Power electronics in a robot's deck draw cooling air through a removable panel in its side. People also take the panel off for service.

Origin at the middle of the wall's opening, x along the wall, y up:
- Opening: 699 x 184.
- Threads M6 behind the wall: (0, ±106), (±251.7, ±106), (±363.5, 0).
- Room on the wall: 800 x 330.
- Free area for air: at least 35 cm², all within the opening, with a filter behind it.
- Rain and hosed water from above must not run in.
- Hands hold it by its edges.
- Weather, dust and knocks; a bent one is swapped.
- 200 a year, without a press tool of its own.

Plain holes would let rain in, so the air enters under hoods that open downward. Eighteen louvres, six across and three high, are punched in 2 mm DC01, which is soft enough to stretch into a hood without tearing. One standard louvre tool makes them all.

Each hood stands 7 out from a base of 56 x 18. Its mouth is 5 high above the sheet's face and 47 wide on average, 235 mm², so eighteen give 42 cm². The field measures 521 x 102, well inside the opening.

The panel is 755 x 240 and laps the opening by 28 all round, with the eight 6.6 holes in that lap. Its corners are rounded to 40, and the edges are broken 0.4 for the hands.

CAD program (CadQuery, mm):

```python
"""Vent panel."""

import cadquery as cq

CLEAR = {3: 3.4, 4: 4.5, 5: 5.5, 6: 6.6, 8: 9, 10: 11, 12: 13.5, 14: 15.5, 16: 17.5, 20: 22, 24: 26}
EDGE_BREAK = 0.4  # ground off the cut edges that a hand meets
PANEL_T = 2
PANEL_H = 240
PANEL_R = 40
PANEL_LAP = 28
VENT_PANEL = (55, 810)
LOUVRE_L, LOUVRE_W, LOUVRE_H, LOUVRE_PITCH, LOUVRE_ROW = 56, 18, 7, 93, 42


def louvres(z):
    """Punched hoods on a panel, open toward -y."""
    hood = (
        cq.Workplane("XY", origin=(0, 0, z))
        .rect(LOUVRE_L, LOUVRE_W)
        .workplane(offset=LOUVRE_H)
        .center(0, 0.005 - LOUVRE_W / 2)
        .rect(LOUVRE_L - 2 * LOUVRE_H, 0.01)
        .loft(ruled=True)
        .val()
    )
    return (
        cq.Workplane("XY")
        .rarray(LOUVRE_PITCH, LOUVRE_ROW, 6, 3)
        .eachpoint(lambda loc: hood.moved(loc))
    )


def panel_screws(width):
    inset = PANEL_LAP / 2
    rows = [(a, b * (PANEL_H / 2 - inset)) for a in (-width / 3, 0, width / 3) for b in (-1, 1)]
    return rows + [(inset - width / 2, 0), (width / 2 - inset, 0)]


width = VENT_PANEL[1] - VENT_PANEL[0]

panel = (
    cq.Workplane("XY")
    .box(width, PANEL_H, PANEL_T, centered=(True, True, False))
    .edges("|Z")
    .fillet(PANEL_R)
    .faces("<Z or >Z")
    .edges()
    .chamfer(EDGE_BREAK)
    .faces(">Z")
    .workplane(origin=(0, 0, PANEL_T))
    .pushPoints(panel_screws(width))
    .hole(CLEAR[6])
)

result = panel.union(louvres(PANEL_T)).cut(louvres(0))
```
